People steady a driverless truck, or pull at it, by a cross handle on its deck. This is the bar of that handle.

- It passes through a folded steel box 162 mm wide, with a 22.2 mm hole in each side. The box holds it in the middle.
- A ribbed rubber grip, 100 mm long and made for a 22 mm bar, is stretched over each end.
- Each end is closed by a push-in plug.
- Design load: 500 N at the middle of one grip, in any direction.
- No sharp edge may be left within reach of a hand.
- Indoor use. The bar shows for a few millimetres between box and grips.
- 300 a year.

Box and grips call for 22 mm outside, so wall and length are what remains to be chosen.

The length is 380 mm. The box takes 162 and the grips 200, which leaves 9 mm on each side, so a grip can be pushed fully home without meeting the box.

The wall is 2 mm. A pull of 500 N at the middle of a grip acts 59 mm from the box's side and bends the tube with 29.5 N m. That is 51 MPa, far below what S235 bears. Tube also gives the plugs a bore to sit in, which solid bar would not.

The bar is simply sawn to length from standard tube, with no holes or bends. It is welded into the box, which needs no screw through the tube, and painted black. Grips and plugs cover both sawn ends.

CAD program (CadQuery, mm):

```python
"""Handle bar."""

import cadquery as cq

BAR_D = 22
BAR_WALL = 2
BAR_L = 380

bore = BAR_D - 2 * BAR_WALL

result = (
    cq.Workplane("XY")
    .circle(BAR_D / 2)
    .circle(bore / 2)
    .extrude(BAR_L / 2, both=True)
)
```
